This is the lower half of a hand-swapped battery case for a toy quadcopter, 200,000 a year. Measure from the power plug's face (back is toward the tail) and the bay's floor.

Contents: a pouch cell 50 x 22 x 8, and a protection board 12 x 23.6 x 0.8 whose underside is 5.8 up and whose centre is 7.3 back. The board carries a power socket facing the plug, a micro-USB B socket on the left edge and a charge lamp underneath. A lid meets the tray 10.1 up, on an outline 68 x 26.4.

The bay is 26.8 wide, and its mouth has both lower corners filled by 2.3 mm bevels. Under it runs a channel 16.4 wide, open below. Across the channel lies a bar with its front face 42.3 back and its top 2.9 below the floor.

One hand must release and pull the battery. Plugging in must not load the cell, nor may the cell hit the board in a crash.

The bar under the bay invites a latch moulded in one with the case, so I choose ABS, which can flex at every battery change. The latch runs 24 mm forward from a grip at the tail and tapers from 1.5 to 1.1 mm. Its barb overlaps the bar by 0.9 mm. Lifting it that far at the barb, 21 mm from the root, as the bar does when the battery goes in, strains it about 1.5 x 1.5 x 0.9 / 21² = 0.5 %. A fingertip presses nearer the root, at about 7.5 mm, and bends it harder for the same lift: 3 x 1.5 x 0.9 / (7.5 x (3 x 21 - 7.5)) = 1.0 %. ABS yields at about 2 %, so it bears that too. The case floor, 1.6 mm above, stops it from being bent too far.

The grip hangs 6.6 mm below the floor for a fingertip, and four ribs mark where to press.

Bevelled lower corners pass the bay's mouth only the right way up. Inside, a cross wall stands between cell and board: it stops the cell in a crash and takes the plug's push. Ledges and stops hold the board.

The socket openings are notches in the rim, so they need no slides. The gap over the latch does: two slides form it, one from each side.

The model, in CadQuery:

```python
"""Battery tray, placed as in the aircraft: the plug's face is at x = 23, the tail toward -x, the left side toward +y, and the bay's floor at z = 13.1."""

import math
import cadquery as cq

SIDES = (1, -1)
WALL = 1.1  # floors of the tray and of the bay
THIN = 1.0  # the tray's side walls
DRAFT = 1.0
FINE_DRAFT = 0.6  # ribs, and the gap over the latch
PLAY = 0.1
TAIL_Z = 25.5
FLOOR_Z = 12
BOARD_T = 0.8
CHARGE_LAMP = (-5.05, 8.75)
PACK_BOARD_X, PACK_BOARD_SIZE, PACK_BOARD_Z = 15.7, (12, 23.6), 18.9
BATTERY_X, BATTERY_W, BATTERY_Z, BATTERY_SEAM = (-45, 23), 26.4, (FLOOR_Z + WALL + 0.05, TAIL_Z - 0.2), 23.2
BATTERY_LEAN, KEY_CHAMFER = 9, 2.4  # the bay's mouth has the same lower corners, so the battery won't go in upside down
GRIP_X, GRIP_W, GRIP_Z = -40.3, 15.8, 6.5  # the lip under the tail that a fingertip pulls on
LATCH_TIP, LATCH_W, LATCH_T, LATCH_GAP, LATCH_RIBS = -16, 12, (1.5, 1.1), 1.6, (-36.5, -34, -31.5, -29)
BARB_X = -19
BARB_H = 1.15
LATCH_Z = BATTERY_Z[0] - LATCH_GAP
SOCKET_SIZE = (5.5, 8, 3.2)
USB_SIZE = (8.2, 3.2)  # for a micro-USB B socket; only the width is used, as the notch runs 3.8 up to the rim
CONTACT_Z = PACK_BOARD_Z + BOARD_T + SOCKET_SIZE[2] / 2


def tan(angle):
    return math.tan(math.radians(angle))


def oblong(x0, x1, y0, y1):
    (x0, x1), (y0, y1) = sorted((x0, x1)), sorted((y0, y1))
    return [(x0, y0), (x1, y0), (x1, y1), (x0, y1)]


def inset(points, by):
    """The polygon with every side moved inward."""
    corners = [cq.Vector(*p) for p in points]
    turn = math.copysign(1, sum(a.cross(b).z for a, b in zip(corners, corners[1:] + corners[:1])))
    normals = [cq.Vector(0, 0, turn).cross(b - a).normalized() for a, b in zip(corners, corners[1:] + corners[:1])]
    return [(c + (m + n) * (by / (1 + m.dot(n)))).toTuple()[:2] for c, m, n in zip(corners, normals[-1:] + normals, normals)]


def polygon(points, z):
    return cq.Wire.makePolygon([(x, y, z) for x, y in points], close=True)


def loft(sections):
    return cq.Workplane(obj=cq.Solid.makeLoft(sections, True))


def rounded(length, width, radius, z, at=(0, 0)):
    x, y = at
    outline = polygon(oblong(x - length / 2, x + length / 2, y - width / 2, y + width / 2), z)
    return outline.fillet2D(radius, outline.Vertices())


def block(points, z0, z1, draft=0.0):
    """A prism from z0 to z1 that narrows toward z1 by the draft."""
    if draft:
        return loft([polygon(points, z0), polygon(inset(points, abs(z1 - z0) * tan(draft)), z1)])
    return cq.Workplane(origin=(0, 0, z0)).polyline(points).close().extrude(z1 - z0)


def across(profile, y0=-60, y1=60):
    """A side profile (x, z) drawn out across the product."""
    return cq.Workplane("XZ", origin=(0, y0, 0)).polyline(profile).close().extrude(y0 - y1)


def battery_outline(by, z):
    lean = max(BATTERY_SEAM - z, 0) * tan(BATTERY_LEAN)
    by += abs(z - BATTERY_SEAM) * tan(DRAFT)
    return rounded(BATTERY_X[1] - BATTERY_X[0] - lean - 2 * by, BATTERY_W - 2 * by, 2 - by, z, ((sum(BATTERY_X) + lean) / 2, 0))


def battery_openings():
    """Notches of the rim for the power contacts and the micro-USB B socket"""
    contacts = block(oblong(BATTERY_X[1] - 2, BATTERY_X[1] + 1, -3.6, 3.6), CONTACT_Z - 1.2, 30)
    usb = block(oblong(PACK_BOARD_X - USB_SIZE[0] / 2, PACK_BOARD_X + USB_SIZE[0] / 2, 11, 15), PACK_BOARD_Z + BOARD_T - 0.3, 30, -DRAFT)
    return contacts, usb


def battery_body(depth, bottom):
    """The tray's outside, or its inside: the lower corners are bevelled as a key."""
    body = loft([battery_outline(depth, z) for z in (bottom, BATTERY_SEAM)])
    for side in SIDES:
        normal = cq.Vector(0, -side, 1).normalized()
        origin = cq.Vector(0, side * (BATTERY_W / 2 - KEY_CHAMFER), BATTERY_Z[0]) + normal * depth
        body = body.cut(cq.Workplane(cq.Plane(origin, (1, 0, 0), normal)).rect(200, 200).extrude(-50))
    return body


def over_latch(side):
    """One half of the gap between latch and floor; it widens outward."""
    gap, reach = oblong(GRIP_X, LATCH_TIP + 1, LATCH_Z, BATTERY_Z[0]), 25
    return loft([
        cq.Wire.makePolygon([(x, side * y, z) for x, z in inset(gap, -y * tan(FINE_DRAFT))], close=True)
        for y in (0, reach)
    ])


bottom, floor = BATTERY_Z[0], BATTERY_Z[0] + WALL
rear, front = (PACK_BOARD_X + side * (PACK_BOARD_SIZE[0] / 2 + PLAY) for side in (-1, 1))

# The cross wall stops the cell in a crash and takes the plug's push from the protection board
ribs = block(oblong(rear - 1.3, rear, -20, 20), PACK_BOARD_Z + 2, bottom, -FINE_DRAFT)
ribs = ribs.union(block(oblong(rear - 0.5, rear + 1, -1, 1), PACK_BOARD_Z, bottom, -FINE_DRAFT))
# Ledges under the board, and stops at its front and sides
for side in SIDES:
    ribs = (
        ribs.union(block(oblong(rear - 0.5, rear + 0.9, side * 10.2, side * 20), PACK_BOARD_Z, bottom, -FINE_DRAFT))
        .union(block(oblong(front - 1.3, front + 1, side * 5.5, side * 6.6), PACK_BOARD_Z, bottom, -FINE_DRAFT))
        .union(block(oblong(front, front + 1, side * 5.5, side * 6.6), PACK_BOARD_Z + BOARD_T, PACK_BOARD_Z))
    )
    for x in (rear + 1.2, front - 2):
        ribs = ribs.union(block(oblong(x, x + 0.8, side * (PACK_BOARD_SIZE[1] / 2 + PLAY), side * 20), PACK_BOARD_Z + BOARD_T - 0.3, bottom, -FINE_DRAFT))
ribs = ribs.intersect(battery_body(THIN / 2, bottom + THIN / 2))

part = battery_body(0, bottom)
# Grip, flush with the rear face
grip = loft([
    polygon(oblong(battery_outline(0, z).BoundingBox().xmin, GRIP_X - lean, lean - GRIP_W / 2, GRIP_W / 2 - lean), z)
    for z, lean in ((bottom, 0), (GRIP_Z, 0.15))
])
part = part.union(grip).faces("<Z").edges().fillet(0.6)
# Latch with its barb, and ribs for the fingertip
root, under = LATCH_Z - LATCH_T[0], LATCH_Z - LATCH_T[1]
part = part.union(across([
    (GRIP_X - 1, LATCH_Z), (GRIP_X - 1, root - 0.8), (GRIP_X - 0.1, root - 0.8), (GRIP_X + 0.7, root), (BARB_X, under), (BARB_X, under - BARB_H),
    (BARB_X + 0.7, under - BARB_H), (LATCH_TIP, under + 0.1), (LATCH_TIP, LATCH_Z)], -LATCH_W / 2, LATCH_W / 2))
for x in LATCH_RIBS:
    part = part.union(across([(x - 0.7, under), (x - 0.4, root - 0.4), (x + 0.4, root - 0.4), (x + 0.7, under)], 1 - LATCH_W / 2, LATCH_W / 2 - 1))
for side in SIDES:
    part = part.cut(over_latch(side))
part = part.cut(battery_body(THIN, floor)).union(ribs)
for opening in battery_openings():
    part = part.cut(opening)
# The charge lamp shines through the floor
lamp = cq.Workplane(origin=(PACK_BOARD_X + CHARGE_LAMP[0] + 0.8, CHARGE_LAMP[1], bottom)).circle(1.5 / 2).extrude(WALL)
part = part.cut(lamp)

result = part
```
